A turning jet head on a pool robot runs in a plastic ball bearing, pushed up from below into a seat in the dome. Your part keeps the bearing there.

From the bearing's axis and the seat's lower face: the bearing's outer ring spans Ø43.9 to Ø52 and ends flush with that face. The inner ring, up to Ø43.8, turns with the head. So does a flange of Ø43 that stands 2 mm below the face. Three bosses for 2.9 mm thread-forming screws end at the same face, on a 33.5 mm radius, 120° apart.

At work the load is light: 2 N of weight, and 0.04 N m of tilt from the jet. But the switch and the charging socket are underneath, and the robot, turned over, stands on its jet head: its weight of 28 N and a 15 N press on the switch then push the bearing against your part. Fine sand gets into the bearing and must be able to wash out downward. The water is chlorinated or salted. We build 50,000 robots a year.

The part must hold the outer ring, touch nothing that turns, and leave the race open. That makes it a flat ring with three ears, 2 mm thick, moulded in acetal, which doesn't rust, and which chlorine at a pool's strength attacks only slowly.

The hole is Ø49. It leaves 1.5 mm of the outer ring covered all round, enough for 2 N of weight and the small tilt at work, and for the 43 N when the robot is turned over. It also leaves 3 mm between the ring and the turning flange, so sand that comes through the balls falls out instead of collecting on a ledge.

The ring is Ø60 outside. Rounded ears, 8 mm wide, reach out to the screws, which pass through Ø3.3 holes. Even if one ear took the whole 43 N, 5.5 mm from the edge of its screw's head, it would see 43 × 5.5 / (8 × 2² / 6) = 44 MPa, and acetal yields at about 60. The bearing ends flush with the bosses, so a plain flat face bears on both and needs no step. With no undercut, the whole part lies in one half of a simple mould.

CAD program (CadQuery, mm):

```python
"""Bearing retainer, about the bearing's axis. Its upper face, at z = 2, lies against the seat's lower face."""

import cadquery as cq

CLEAR_D = 3.3
RING_OUT_D = 52
RETAINER_T, RETAINER_SCREW_R, RETAINER_SCREW_ANGLE = 2, 33.5, 60
RIM_R = 24.5


def make_bearing_retainer():
    ring = cq.Workplane("XY").circle(RING_OUT_D / 2 + 4).extrude(RETAINER_T)
    lugs = (
        cq.Workplane("XY")
        .polarArray(RETAINER_SCREW_R - 2.5, RETAINER_SCREW_ANGLE, 360, 3)
        .slot2D(5 + 8, 8)
        .extrude(RETAINER_T)
    )
    # clear of all that turns, and open for sand to wash out below
    opening = cq.Workplane("XY").circle(RIM_R).extrude(RETAINER_T)
    screw_holes = (
        cq.Workplane("XY")
        .polarArray(RETAINER_SCREW_R, RETAINER_SCREW_ANGLE, 360, 3)
        .circle(CLEAR_D / 2)
        .extrude(RETAINER_T)
    )
    return ring.union(lugs).cut(opening).cut(screw_holes)


result = make_bearing_retainer()
```
